The beam of a firewood splitter is a welded box 1,990 mm long, and this part closes it from below. Measured from the splitting end and the centreline, two 6 mm webs stand on it at 35 to 41 mm each side, and a wedge shank 25 mm thick slides vertically through it from 75 to 205 mm. Welded underneath are two lugs at 500 mm, 50 to 60 mm off centre, a 60 mm square axle tube centred at 560 mm, and two cheeks for a stand from 1,882 to 1,968 mm; a 70 mm drawbar tube lies between the webs from 1,840 mm, and an oil tank's wall is welded to the right edge, 60 mm off centre, from 1,170 to 1,830 mm. Splitting puts up to 170 kN of compression along it, to be allowed for at the shank's opening too; 400 are needed a year, for use outdoors.

The tank wall begins and the lugs end 60 mm off centre, so the plate is 120 mm wide. That leaves 19 mm outside each web for the weld.

The shank gets 1 mm of play all round, so the opening is 27 × 132 mm, from 74 to 206 mm. It leaves 93 mm of width. In 8 mm plate that is 744 mm², and 170 kN gives 228 MPa. S235 would be at its yield point, so I use S355. Away from the opening the stress is 177 MPa.

The outline and the opening are laser cut in one go from flat plate. There are no other holes, because everything else is welded on. The finished beam is powder coated as one piece.

CAD program (CadQuery, mm):

```python
"""Bottom flange. The splitting end lies at y = 260, the centreline at x = 0."""

import cadquery as cq

HEAVY = 8
BEAM_Y0 = 260
BEAM_Y1 = 2250
BOTTOM_X = 60
WEDGE_Y0 = 335
WEDGE_Y1 = 465
WEDGE_T = 25
PLAY = 1


def rect(x0, y0, x1, y1):
    return [(x0, y0), (x1, y0), (x1, y1), (x0, y1)]


def wedge_slot(front):
    return rect(-WEDGE_T / 2 - PLAY, WEDGE_Y0 - PLAY, WEDGE_T / 2 + PLAY, front + PLAY)


t = HEAVY

result = (
    cq.Workplane("XY")
    .polyline(rect(-BOTTOM_X, BEAM_Y0, BOTTOM_X, BEAM_Y1))
    .close()
    .polyline(wedge_slot(WEDGE_Y1))
    .close()
    .extrude(t / 2, both=True)
)
```
